Two infrared receivers look out through the rear wall of a robot's charging box. Close their openings so that dust stays out and the electronics are hidden, while the dock's infrared beams still get through.

The openings are 12 mm wide and 9 high, with their middles 14.5 mm to each side of the centreline. The wall is painted sheet steel. On its inside there is a clear flat area 64 by 24 mm round the pair, and the hood over the receivers begins 2.8 mm behind the wall.

It sees no load except a finger poked through an opening. We make 600 boxes a year.

One pane over both openings is simpler to place than two small ones. It is black acrylic of the grade that passes infrared: dark to the eye, clear to the receivers.

I make it 48 by 16 mm. The openings span 41 by 9 mm, so 3.5 mm of pane is left all round as a gluing land, and the strip of wall between the openings adds more. Glued to the inside of the wall, it cannot be pushed off its land by anything except a poke from outside, so the glue is sized for that. I take a hard poke as 50 N. The land round one opening alone is 19 × 16 − 12 × 9 = 196 mm², so the glue sees about 0.26 MPa. Neutral-cure silicone holds about 1 MPa and does not craze the laser-cut acrylic. If it ever lets go, the hood stops the pane within 0.8 mm.

At 2 mm thick it is stiff under a finger and still leaves 0.8 mm to the hood behind. The corners have a 2 mm radius, so they do not chip in handling.

It is a flat outline with no holes. The laser cuts it from sheet and leaves a clean edge, so nothing needs finishing afterwards.

The model, in build123d:

```python
"""Box window."""

from build123d import *

eye_pane = (48, 16)
pane_t = 2
UP = (0, 0, 1)


def outline(corners):
    """A face through corners (x, y) or (x, y, radius)."""
    with BuildSketch() as face:
        area = sum(a[0] * b[1] - a[1] * b[0] for a, b in zip(corners, corners[1:] + corners[:1]))
        Polygon(*[c[:2] for c in (corners if area > 0 else corners[::-1])], align=None)
        for x, y, *radius in corners:
            if radius and radius[0]:
                fillet(face.vertices().sort_by_distance((x, y, 0))[0], radius[0])
    return face.sketch


def rounded_plate(x0, x1, y0, y1, r):
    return outline([(x0, y0, r), (x1, y0, r), (x1, y1, r), (x0, y1, r)])


face = rounded_plate(-eye_pane[0] / 2, eye_pane[0] / 2, -eye_pane[1] / 2, eye_pane[1] / 2, 2)
t = pane_t

with BuildPart() as plate:
    extrude(face, amount=t, dir=UP)

result = plate.part
```
